- Upper half of an encoder cable's outlet on a motor. It closes the base and clamps the cable.
- Datum: the flat under the base, midway between two M3 threads at ±9.3 mm across and 5.4 mm deep; x runs forward.
- Base: 24 mm wide, from x = -11.7. Its top face is level at 5.8 mm up to x = 5.5, then rises at 22°.
- Cable: 6.5 mm, lies half in the base, its axis on the rising face, and leaves at x = 13.2. The base has a 5.9 mm half bore.
- The same two screws hold cap and base: M3 x 14, heads 5.7 mm across and 1.65 mm high. They may not stand out.
- Pull on the cable: 50 N.
- Highest point: 16 mm above the flat.
- 20,000 a year.

A thin hollow shell with a bent parting face is a simple two-plate moulding. PA6 with 30 % glass keeps the clamp from relaxing as plain nylon would.

The underside follows the base's face, level and then 22° upward. Along the slope runs a half bore of 5.9 mm, which presses the 6.5 mm cable into the base. The level roof would cut into this bore at the mouth, so a round hood of 4.6 mm radius rises over the cable and leaves 1.65 mm of wall. Its top is 13.2 mm above the flat.

Up to x = 7.3 the cap is hollowed to a 1.8 mm roof, with solid pillars under the screws; from there to the mouth it is solid beside the bore, up to 4.6 mm thick. The screws' heads lie 1.7 mm deep, in recesses open to the sides. From there an M3 x 14 reaches 4.6 mm into the thread and doesn't touch its end.

The cap is 25.2 mm wide, for the heads' sake: they reach 12.15 mm from the middle. At the base's 24 mm its sides would reach only 11.8 mm at that height, and each head would stand out 0.3 mm sideways. At 25.2 mm they reach 12.4 mm and lie outside the heads, and 0.6 mm outside the base's.

The part in CadQuery (millimetres):

```python
"""Outlet cap. z = 0 lies 0.8 above the flat under the base."""

import math
import cadquery as cq

DRAFT = 1  # degrees, on the outside and in the room
M3_CLEAR = 3.4
LEAD_IN = 0.5
OUTLET_WALL = 1.8
SIGNAL_SCREW_Y = 9.3
SIGNAL_TOP, SIGNAL_BOTTOM, SIGNAL_W, SIGNAL_H = 16.5, -11.7, 25.2, 10.3  # 1.2 wider than the base, so that the screws' heads don't stand out
SEAM_H, SEAM_KNEE, SIGNAL_SLANT = 5, 5.5, 22
SIGNAL_GRIP = 5.9
HOOD_R = 4.6
SADDLE_FROM = 8.3
HEAD_SUNK = 1.7


def tan(degrees):
    return math.tan(math.radians(degrees))


def spun(point, degrees):
    """The point turned about z."""
    c, s = math.cos(math.radians(degrees)), math.sin(math.radians(degrees))
    return (point[0] * c - point[1] * s, point[0] * s + point[1] * c)


def both_sides(corners):
    """Corners above the x axis, from +x to -x, and their mirror images."""
    return corners + [(x, -y) for x, y in reversed(corners)]


def seam_point(along):
    """(x, z) on the slanted part of the encoder outlet's seam, which is the cable's axis."""
    x, z = spun((along, 0), SIGNAL_SLANT)
    return (SEAM_KNEE + x, SEAM_H + z)


SEAM_L = spun((SIGNAL_TOP - SEAM_KNEE, -SEAM_H), -SIGNAL_SLANT)[0]
CABLE_MOUTH = cq.Plane(
    origin=(seam_point(SEAM_L)[0], 0, seam_point(SEAM_L)[1]),
    xDir=(0, 1, 0),
    normal=(1, 0, tan(SIGNAL_SLANT)),
)


def above_seam(reach=SIGNAL_W):
    """All that lies on the cap's side of the seam."""
    side_view = [(-reach, SEAM_H), seam_point(0), seam_point(reach), (seam_point(reach)[0], 2 * reach), (-reach, 2 * reach)]
    return cq.Workplane("XZ").polyline(side_view).close().extrude(reach, both=True)


def signal_block():
    """Outlet and cap as one, in the cap's width, before they are split and hollowed."""
    far = SIGNAL_TOP + 2
    footprint = (
        cq.Sketch()
        .push([((far + SIGNAL_BOTTOM) / 2, 0)])
        .rect(far - SIGNAL_BOTTOM, SIGNAL_W)
        .reset()
        .vertices("<X")
        .fillet(1)
    )
    hood = cq.Workplane(CABLE_MOUTH).workplane(offset=1).circle(HOOD_R).extrude(-SEAM_L - 1)
    beyond_mouth = cq.Workplane(CABLE_MOUTH).rect(4 * SIGNAL_W, 4 * SIGNAL_W).extrude(SIGNAL_W)
    return (
        cq.Workplane("XY")
        .placeSketch(footprint)
        .extrude(SIGNAL_H, taper=DRAFT)
        .union(hood)
        .cut(beyond_mouth)
        .faces(cq.selectors.DirectionMinMaxSelector(CABLE_MOUTH.zDir))
        .edges("<Y or >Y")
        .chamfer(LEAD_IN)
    )


def signal_room(far, clear):
    """Outline of the room inside, round the screws' pillars, up to x = far"""
    side, pillar = SIGNAL_W / 2 - OUTLET_WALL, SIGNAL_SCREW_Y - clear
    corners = both_sides([(far, side), (clear, side), (clear, pillar), (-clear, pillar), (-clear, side), (SIGNAL_BOTTOM + OUTLET_WALL, side)])
    by_pillars = cq.selectors.BoxSelector((-clear - 0.1, -pillar - 0.1, -1), (clear + 0.1, pillar + 0.1, 1))
    return (
        cq.Sketch()
        .polygon(corners + corners[:1])
        .vertices("<Y or >Y")
        .fillet(0.8)
        .reset()
        .vertices(by_pillars)
        .fillet(clear - 0.7)
    )


def cap_room():
    cable = cq.Workplane(CABLE_MOUTH).circle(SIGNAL_GRIP / 2).extrude(-SEAM_L - 1)
    return (
        cq.Workplane("XY", origin=(0, 0, SEAM_H - 1))
        .placeSketch(signal_room(SADDLE_FROM - 1, 4.4))
        .extrude(SIGNAL_H - SEAM_H - OUTLET_WALL + 1, taper=DRAFT)
        .union(cable)
    )


sinks = (
    cq.Workplane("XY", origin=(0, 0, SIGNAL_H - HEAD_SUNK))
    .pushPoints([(0, SIGNAL_SCREW_Y + 2), (0, -SIGNAL_SCREW_Y - 2)])
    .slot2D(4 + 6.8, 6.8, 90)
    .extrude(HEAD_SUNK + 1, taper=-3)
)
screws = (
    cq.Workplane("XY")
    .pushPoints([(0, SIGNAL_SCREW_Y), (0, -SIGNAL_SCREW_Y)])
    .circle(M3_CLEAR / 2)
    .extrude(SIGNAL_H)
)

result = signal_block().intersect(above_seam()).cut(cap_room()).cut(sinks).cut(screws)
```
